Compressed air at up to 6 bar, or vacuum, must cross the joint of a robot tool changer each time its halves are coupled. This tube, fixed in the lower half, plugs into a seal in the upper one. Datum: tube axis and joint plane, z up.

1. Lower half, aluminium: 8 H7 hole from z 4.8 down to z -0.5, then 6 mm.
2. Upper half: face at z 5, socket 7.5 mm wide and 12.5 mm up from the joint. Its O-ring, 7 x 1.5, sits in a 9.5 mm groove from z 5.8 to 7.7 and stands in to about 6.5 mm.
3. The halves may still be 0.15 mm off centre as the tube enters.
4. The clear bore is at least 2.5 mm.
5. Moist air and coolant splash are present.
6. 2,000 pieces a year are needed.

Damp air and a sliding seal call for a smooth surface that won't rust, so the tube is turned from 303 stainless bar.

The foot is 8.03 mm across and 5.3 mm long, a press fit that fills the hole from its shoulder to the face. There the tube steps down to 7 mm. That 0.5 mm step takes the press tool, so the sealing end is never touched.

The 7 mm part leaves 1.25 mm to the groove for a 1.5 mm cord, a squeeze of 17%. It keeps full size up to z 7.9, just past the groove. The last 1.2 mm tapers to 5.9 mm. This enters the 6.5 mm ring with 0.3 mm to spare all round, twice the possible offset, and then spreads it gently. A 5 mm bore leaves a 1 mm wall and is wider than the line needs.

CAD program (OpenSCAD, mm):

```openscad
// Large nipple. Here z = 0 is the end of the foot, 0.5 below the joint plane.

$fn = 96;

BOSS_H = 4.8;
PRESS = 0.03;
PRESS_LEAD = 0.25;
PRESS_LEAD_L = 1;
LARGE_D = 7;
NIPPLE_L = 9.6;
NIPPLE_Z = -0.5;
NIPPLE_TIP = 0.55;
NIPPLE_TIP_L = 1.2;
NIPPLE_WALL = 1;
NIPPLE_STEP = 0.5;  // a nipple is pressed in by its step, down to a like step in the housing

function pressed_end(d, press = PRESS) =
    let (r = (d + press) / 2)
    [[r - PRESS_LEAD, 0], [r, PRESS_LEAD_L]];

function nipple_outline(d) =
    let (
        seat = d + 2 * NIPPLE_STEP,
        step = BOSS_H - NIPPLE_Z,
        tip = [[d / 2, NIPPLE_L - NIPPLE_TIP_L], [d / 2 - NIPPLE_TIP, NIPPLE_L]]
    )
    concat(pressed_end(seat), [[(seat + PRESS) / 2, step], [d / 2, step]], tip);

module turned(outside, inside) {
    rotate_extrude()
        polygon(concat(outside, inside));
}

d = LARGE_D;

turned(nipple_outline(d), [[d / 2 - NIPPLE_WALL, NIPPLE_L], [d / 2 - NIPPLE_WALL, 0]]);
```
